At each end of a hanging transformer frame, the feet of the two corner posts must be held at their distance; this calls for 400 cross members a year. The posts are 30 × 30 × 3 mm steel angles with their outer side faces 236 mm apart and their end faces in one plane, and 30 mm high side rails fill their inside corners from the foot up. The tank's end wall is 34 mm beyond the end faces and its floor 5 mm below the feet, and the frame may sway 2 mm. Higher up, a ledge 220 mm long stands 25 mm out from the middle of the end wall, and the feet must pass it as the frame is lowered into the tank. About 145 kg hangs on four posts, 356 N each, and enters the rails 23 mm inside the hangers' line, so each foot wants to swing outward with about 356 × 23 / 379 = 22 N, 379 mm below the hanger bolts, in oil at up to 85 °C.

The load is a small, straight pull, so a flat strip will do: 22 N on 30 × 3 mm is about 0.2 MPa. What matters is that it keeps the posts at their distance and is easy to weld.

It is S235 flat bar, sawn to 236 mm, without holes or bends. Its ends finish level with the posts' side faces, and at 30 mm high it covers the full width of each post's leg in a 30 × 30 mm lap. At 3 mm it matches the posts' thickness, so both sides of the weld heat alike.

It lies on the outside of the posts. Inside, the rails already fill the corners, and the tie would have to be cut to fit between them. Outside it takes up 3 of the 34 mm to the tank wall, which leaves 29 mm even after the frame has swayed. The tightest place is the ledge: with the frame lowered centrally, the tie passes it with 34 − 25 − 3 = 6 mm to spare, so it should not be made much thicker. It stays bare, as it is always under oil.

The part in build123d (millimetres):

```python
"""Frame tie. x runs across the frame from its middle; y = 0 lies on the posts' end faces, with the tank wall toward -y; z = 0 is the top edge, 30 above the posts' feet."""

from build123d import *

LEG, LEG_T = 30, 3
FRAME_X = 115


def oblong(width, height, radius=0, at=((0, 0),)):
    with BuildSketch() as sketch:
        with Locations(*at):
            if radius:
                RectangleRounded(width, height, radius)
            else:
                Rectangle(width, height)
    return sketch.sketch


def span(u0, u1, v0, v1, radius=0):
    return oblong(abs(u1 - u0), abs(v1 - v0), radius, [((u0 + u1) / 2, (v0 + v1) / 2)])


def pad(sketch, start, end, axis="Z", mode=Mode.ADD):
    """Extrudes the sketch along an axis, in the part that is being built."""
    low, high = sorted((start, end))
    plane = {"X": Plane.YZ.offset(low), "Y": Plane.XZ.offset(-high), "Z": Plane.XY.offset(low)}[axis]
    extrude(plane * sketch, high - low, dir=plane.z_dir, mode=mode)


with BuildPart() as tie:
    pad(span(-LEG_T, 0, -LEG, 0), -FRAME_X - LEG_T, FRAME_X + LEG_T, "X")

result = tie.part
```
